This is the short bar that keeps a finger cuff parallel to a turning bar in a glove's sensing linkage. One goes on each digit, 250 a year.

It turns on two 2.5 mm tapping screws, 13 mm apart. They are 8 mm long and bite into a bar and a cuff that lie 0.2 mm behind the link. At least 5 mm of each screw, its point included, must go in there, with 0.1 mm left free under the heads.

A second bar, 5.4 mm wide, moves beside it in the same layer and stays parallel to it. At one end of the travel their centrelines come to 5.4 mm apart, and there the two should touch and end the motion.

A spring loads the link with about 3 N. The wearer's finger does the rest.

With 3 N to carry, strength decides nothing; the screws and the neighbouring bar do.

An 8 mm screw loses 0.1 mm under its head and 0.2 mm behind the link. Keeping 5 mm in the plastic leaves at most 2.7 mm for the link, and I take 2.4 mm, so 5.3 mm goes in.

The width is 5.4 mm with round ends. The two bars then meet edge to edge when their centrelines are 5.4 mm apart, which gives the stop without an extra feature.

It is printed flat in PETG, so the layers run from pivot to pivot. Both holes are drilled to 2.6 mm, because looseness here would show up as a false reading. The screw threads serve as the pivots; that will wear in time, but the bar is quick to replace.

The model, in build123d:

```python
"""Front link."""

import math
from build123d import *

CUT = Mode.SUBTRACT
LINK_PLAY = 0.1
LEAD_IN = 0.3
LATTICE_A, LATTICE_B, LATTICE_C = (13, 70), (9, -18), (9, 3)  # the cells' sides: length, and angle from the finger toward the back
BAR_W = 5.4
BAR_T = 2.4


def sin(degrees):
    return math.sin(math.radians(degrees))


def cos(degrees):
    return math.cos(math.radians(degrees))


def frame(origin, z_dir, x_dir=None):
    return Location(Plane(origin, x_dir=x_dir, z_dir=z_dir))


def point(place, *at):
    return (place * Pos(*at)).position if at else place.position


def way(place, *direction):
    return point(place, *direction) - place.position


def boss(at, along, d, length, mode=Mode.ADD):
    with Locations(frame(at, along)):
        Cylinder(d / 2, length, align=(Align.CENTER, Align.CENTER, Align.MIN), mode=mode)


def holes(listed):
    """Holes given as (mouth, direction, diameter, depth)."""
    for hole in listed:
        boss(*hole, mode=CUT)


def bores(listed):
    """Drilled holes for pins and pivots, each with a lead-in."""
    holes(listed)
    for mouth, along, d, _ in listed:
        with Locations(frame(mouth, along)):
            Cone(d / 2 + LEAD_IN, d / 2 - LEAD_IN, 2 * LEAD_IN, align=(Align.CENTER, Align.CENTER, Align.MIN), mode=CUT)


def webbed(*chains):
    """A sketch of circles (x, y, radius); the neighbours of a chain are joined along their tangents."""
    with BuildSketch() as sketch:
        for chain in chains:
            for x, y, r in chain:
                with Locations((x, y)):
                    Circle(r)
            for (x0, y0, r0), (x1, y1, r1) in zip(chain, chain[1:]):
                heading, spread = math.atan2(y1 - y0, x1 - x0), math.acos((r0 - r1) / math.hypot(x1 - x0, y1 - y0))
                ends = [(x0, y0, r0, -1), (x1, y1, r1, -1), (x1, y1, r1, 1), (x0, y0, r0, 1)]
                Polygon(*[(x + r * math.cos(heading + s * spread), y + r * math.sin(heading + s * spread)) for x, y, r, s in ends], align=None)
    return sketch.sketch


def across_x(sketch, x, mode=Mode.ADD, place=Location()):
    """A profile in (y, z), extruded between two x."""
    extrude(place * Plane.YZ.offset(x[0]).location * sketch, amount=x[1] - x[0], dir=way(place, 1, 0, 0), mode=mode)


X = (1, 0, 0)


def cell(length, angle):
    return Vector(-length * sin(angle), length * cos(angle))


SENSOR = cell(*LATTICE_A)
CROSSING = cell(*LATTICE_B)
FRONT_TOP = CROSSING + cell(*LATTICE_C)
CUFF_TOE = FRONT_TOP - SENSOR
THIN = (0, BAR_T)


def bar(pivots):
    return [(pivot.X, pivot.Y, BAR_W / 2) for pivot in pivots]


def running_bores(*pivots):
    return [((THIN[0], pivot.X, pivot.Y), X, 2.5 + LINK_PLAY, BAR_T) for pivot in pivots]


FRONT_BORES = running_bores(FRONT_TOP, CUFF_TOE)

with BuildPart() as link:
    across_x(webbed(bar([FRONT_TOP, CUFF_TOE])), THIN)
    bores(FRONT_BORES)

result = link.part
```
